To measure travel, a fork light sensor watches a disc that turns with a 66 mm robot car wheel and must give a pulse at least every 12 mm. The disc goes on an acetal shaft end that stands 9 mm out of a gearbox face, 5.4 mm round there and 5.2 at the tip, with flats 3.7 mm apart; measured from that face, the fork's gap runs from 5 to 10 mm, its beam crosses 8.8 mm from the axis, and an opening in the deck below limits the disc's radius to 14 mm. It carries no load but must stay put under shaking, and 80,000 are made a year.

A turn of the wheel is π × 66 = 207 mm, so 18 slots would just do. I use 20, for 10.4 mm a pulse.

Black ABS blocks the light and moulds cleanly. The slots are 1.2 mm wide and 3 mm long, centred on the beam at 8.8 mm radius. The blades between them are still 1.1 mm thick at their inner ends, enough to fill. At 25 mm across, the disc keeps a closed rim 2.2 mm wide outside the slots, so nothing can snag.

Its thickness of 3 mm gives the hub a fair grip and leaves 2 mm of the fork's gap to share between the two sides.

The bore follows the shaft's flats with 0.1 mm of play, and these turn the disc. Holding it on is left to four small crush ribs, 0.2 mm tight across their crests, which yield to suit each shaft. A tapered mouth on one face helps it start by hand.

CAD program (build123d, mm):

```python
"""Encoder disc. Origin on the axis, in the face away from the gearbox, 8.7 mm from the gearbox's own face; z points toward the gearbox."""

import math
from build123d import *

DRAFT = 0.6
SEAT_PLAY = 0.1
LEAD_IN = 0.3
SHAFT_D = 5.4
SHAFT_FLATS = 3.7
SHAFT_OUT = 9
DISC_D, DISC_T, DISC_SLOTS, DISC_SLOT_R, DISC_SLOT = 25, 3, 20, 8.8, (3, 1.2)
BITE, CRUSH_RIB_R = 0.2, 0.3  # interference across the crests of its crush ribs, and their radius
UP = (Align.CENTER, Align.CENTER, Align.MIN)
QUADRANTS = [(1, 1), (1, -1), (-1, -1), (-1, 1)]


def slope(angle):
    return math.tan(math.radians(angle))


def fourfold(*points):
    return list(dict.fromkeys((sx * x, sy * y) for x, y in points for sx, sy in QUADRANTS))


def shank_d(from_tip):
    """The output shaft has its nominal size where it leaves the case."""
    return SHAFT_D - 2 * slope(DRAFT) * (SHAFT_OUT - from_tip)


def flatted(diameter, flats, rotation=0):
    """A circle with two flats, which lie across y."""
    with BuildSketch(mode=Mode.PRIVATE) as outline:
        Circle(diameter / 2)
        Rectangle(diameter + 1, flats, rotation=rotation, mode=Mode.INTERSECT)
    return outline.sketch


shank = shank_d(LEAD_IN + DISC_T / 2)
with BuildPart() as disc:
    Cylinder(DISC_D / 2, DISC_T, align=UP)
    with BuildSketch():
        with PolarLocations(DISC_SLOT_R, DISC_SLOTS):
            Rectangle(*DISC_SLOT)
    extrude(amount=DISC_T, mode=Mode.SUBTRACT)
    with BuildSketch():  # bore for the TT shaft: its flats turn the disc, and four crush ribs hold it on
        add(flatted(shank + SEAT_PLAY, SHAFT_FLATS + SEAT_PLAY))
        with Locations(*fourfold(((shank - BITE) / 2 + CRUSH_RIB_R, 0), (0, (SHAFT_FLATS - BITE) / 2 + CRUSH_RIB_R))):
            Circle(CRUSH_RIB_R, mode=Mode.SUBTRACT)
    extrude(amount=DISC_T, mode=Mode.SUBTRACT)
    with BuildSketch(Plane.XY.offset(DISC_T)):  # lead-in
        add(flatted(shank + 2 * LEAD_IN, SHAFT_FLATS + 2 * LEAD_IN))
    extrude(amount=-3 * LEAD_IN, taper=30, mode=Mode.SUBTRACT)

result = disc.part
```
